On the end of a satellite, a 46 mm square brass patch, with two opposite corners cut off by 6 mm to make its wave circular, radiates at 2.23 GHz over the ground plane of a 64 × 61 mm board, and this part holds the two apart and is bonded to both. From the board's middle, four M2.5 screws pass at x ±28.5, y ±27, each in a 4 mm sleeve as long as this part is thick, and a 1 mm feed pin passes at x -6.5, y 0; the recess around it measures 64.4 × 61.4 mm, and between ground plane and rail ends there are 4.8 mm, which must also hold the screws' 1.4 mm heads. It sees vacuum, -40 to +60 °C and 42 g at launch; the yearly need is two.

The patch size settles the material. Half a wave at 2.23 GHz is 67.2 mm in vacuum, and for it to shrink to about 46 mm the dielectric constant must be near (67.2 / 46)² = 2.1, which is PTFE. Glass-epoxy, at about 4.4, would want a 32 mm patch.

The base is milled from 3 mm sheet, etched first because glue does not hold on plain PTFE. With the screw heads it takes 4.4 of the 4.8 mm. PTFE creeps under a clamped screw, so the holes are 4.2 mm and the sleeves carry the clamping force. They stay 4.8 mm from the patch's nearest corner. The feed pin has a 1.1 mm hole.

CAD program (CadQuery, mm):

```python
"""Patch base. The dielectric between patch and ground plane; sleeves keep the screws from crushing it."""

import cadquery as cq

GAP = 0.1
PATCH_BASE = (64, 61)
PATCH_ROUND = 2
PATCH_SCREW = (28.5, 27)
PATCH_PTFE, PATCH_SLEEVE, PATCH_FEED, FEED_PIN = 3, 4, -6.5, (1, 5.5)  # on PTFE the patch's two modes lie at 2.18 and 2.27 GHz: circular at 2.23
PATCH_SCREWS = [(i * PATCH_SCREW[0], j * PATCH_SCREW[1]) for i in (-1, 1) for j in (-1, 1)]

FEED_HOLE, SLEEVE_HOLE = FEED_PIN[0] + GAP, PATCH_SLEEVE + 2 * GAP
thick = PATCH_PTFE
screw_hole = SLEEVE_HOLE

result = (
    cq.Workplane("XY")
    .rect(*PATCH_BASE)
    .extrude(thick)
    .edges("|Z")
    .fillet(PATCH_ROUND)
    .faces(">Z")
    .workplane(origin=(0, 0, thick))
    .pushPoints(PATCH_SCREWS)
    .hole(screw_hole)
    .faces(">Z")
    .workplane(origin=(0, 0, thick))
    .pushPoints([(PATCH_FEED, 0)])
    .hole(FEED_HOLE)
)
```
